A generator's folding handle should hang upright without rattling against the steel above it. We need a small buffer, fitted to the handle by hand and without tools.

Take the handle's pivot as datum. The handle is a steel tube, 25.4 mm across with a 1.9 mm wall. It has a 6 mm hole on the side toward the frame, 13.9 mm below the pivot; the buffer must go in from outside. The fixed steel saddle has a flat underside 9.4 mm below the pivot, which begins 23.8 mm inboard. With the handle upright, the buffer should just touch it.

The handle weighs 0.5 kg, with its centre 200 mm below the pivot. A 5 g knock toward the frame presses the buffer with 0.5 × 49 × 200 / 25 = 196 N, 25 mm from the pivot.

It is used outdoors from −15 °C. Quantity: 30,000 a year.

A polyurethane plug that snaps into the hole would be simplest, but it fails in the knock. The saddle presses it 25 − 12.7 = 12.3 beyond the tube, which bends its neck, 6 across in the hole, with 196 × 12.3 = 2,410 N mm. Over a section modulus of 21.2 mm³ that is 114 MPa, and polyurethane tears at about 40.

So steel carries the load, and the buffer is a cap that is pushed over a pin from outside by hand. The pin is asked of the handle's designer: mild steel, 6 across, welded into the hole and ending 30 inboard of the pivot, with a chamfer of 0.5 at its end and a weld no more than 3 high. It bears the same 114 MPa, half its yield of 235. Pressed at its very end, it bears 163 × 17.3 / 21.2 = 133 MPa.

The bore is 5.8, so the pin stretches it by 0.2 and it grips without rattling. A hole of 1.5 in the cap's end lets out the air, which would otherwise push the cap off again. The mouth lies 16 inboard of the pivot, 3.3 off the tube, and so clears the weld.

The cap touches the saddle with its side, so its radius follows from the two heights: 13.9 − 9.4 = 4.5, or 9 across. It is moulded 8.9 across, and the pin stretches it to 9. The pin ends 30 − 23.8 = 6.2 past the point where the saddle's flat begins, and the cap's end adds 1.5.

Polyurethane resists tearing, which the thin wall needs as the saddle pinches it against the pin. The part is pressed in halves that part along its length, round a core that forms the bore and the vent. 
A transport test must show that the cap holds at 196 N.

The part in CadQuery (millimetres):

```python
"""Handle buffer. A cap on the handle's steel pin, which stops the hanging handle under the saddle.
The origin is on the handle tube's axis, 13.9 below the pivot; x points inboard."""

import cadquery as cq

TUBE = 25.4
WELD_ROOM = 3.3
PIN_D = 6
PIN_END = 30
BUFFER_D = 8.9  # 9 once the pin stretches it
BUFFER_BORE = PIN_D - 0.2
END_WALL = 1.5
VENT_D = 1.5  # lets the air out as the cap is pushed on

r, bore, mouth, tip = BUFFER_D / 2, BUFFER_BORE / 2, TUBE / 2 + WELD_ROOM, PIN_END + END_WALL

result = (
    cq.Workplane("XY")
    .polyline([
        (PIN_END, 0),
        (PIN_END, bore),
        (mouth, bore),
        (mouth, r),
        (tip, r),
        (tip, 0),
    ])
    .close()
    .revolve(360, (0, 0, 0), (1, 0, 0))
    .faces(">X")
    .edges()
    .fillet(1)
    .faces(">X")
    .workplane()
    .hole(VENT_D)
)
```
